Four cables, 3 to 4 mm thick, cross the wrist joint through a hollow metal journal and twist ±120° in it as the wrist tilts. Protect them from its edges.

The journal's bore is 24 mm and 14.5 mm long, measured from its outer face. That face has two M3 threads on a 31 mm circle, 4.6 mm deep. Other screw heads stand on the face from 46.5 mm diameter outward. A cover closes the space 7.5 mm in front of the face, and the cables bend sharply sideways in that gap. Leave them as much bore as you can. The place is dry, at up to 45 °C. 300 a year are needed.

Cables that twist for years need a smooth, slippery surface, and acetal gives that without grease. At 300 a year a mould would not pay, so the bush is turned from rod.

The tube is 23.85 mm outside and slides into the 24 mm bore. Its wall is only about 1.4 mm, which leaves 21 mm for the cables. It is 14.5 mm long and so covers the journal's bore to the far end.

The cables bend at the outer end. There the bore flares by 1 mm at 45°, so they don't lie on a square corner. The flange is 2 mm thick and leaves them 5.5 mm under the cover. At 40 mm across it stays inside the ring of screw heads.

Two countersunk M3 screws hold it. Their heads need 1.9 mm, so they end flush in the 2 mm flange. Their 6.8 mm countersinks set the size of the flare: at 1 mm it leaves 0.6 mm of flat beside them. A flare of 1.5 mm would leave only 0.1 mm, a sharp crest that can chip and chafe a cable.

CAD program (OpenSCAD, mm):

```openscad
// Wrist cable bush.

$fn = 96;

lead_in = 0.5;
clear = 3.4;

// Fork and support
hub = 36.5;
seat = 42;
rim_t = 2;
wide = 7;
sunk = 0;
hole = 24;
bush = 21;
bush_pcd = 31;

// Bush
flange = 2;
flare = 1;  // a wider flare would leave a sharp crest at the countersinks
margin = 4.5;
m = 3;

countersink_d = 6.8;
countersink_deep = 0.62 * m;
journal_end = hub - sunk - wide - seat;
long = rim_t - journal_end;
eps = 0.01;

// Lines the journal; z = 0 lies on the journal's outer face, with the flange above it.
module bush_profile() {
    sleeve_r = (hole - 0.15) / 2;
    flange_r = bush_pcd / 2 + margin;
    bore = bush / 2;

    polygon([
        [sleeve_r - lead_in, -long],
        [sleeve_r, -long + lead_in],
        [sleeve_r, 0],
        [flange_r - lead_in, 0],
        [flange_r, lead_in],
        [flange_r, flange - lead_in],
        [flange_r - lead_in, flange],
        [bore + flare, flange],
        [bore, flange - flare],
        [bore, -long + lead_in],
        [bore + lead_in, -long]
    ]);
}

// Clearance hole with a seat for an ISO 10642 head, flush with the flange.
module bush_screw() {
    translate([0, 0, -eps])
        cylinder(d = clear, h = flange + 2 * eps);
    translate([0, 0, flange - countersink_deep])
        cylinder(r1 = countersink_d / 2 - countersink_deep,
                 r2 = countersink_d / 2 + eps,
                 h = countersink_deep + eps);
}

difference() {
    rotate_extrude() bush_profile();
    for (angle = [0, 180])
        rotate([0, 0, angle])
            translate([bush_pcd / 2, 0, 0])
                bush_screw();
}
```
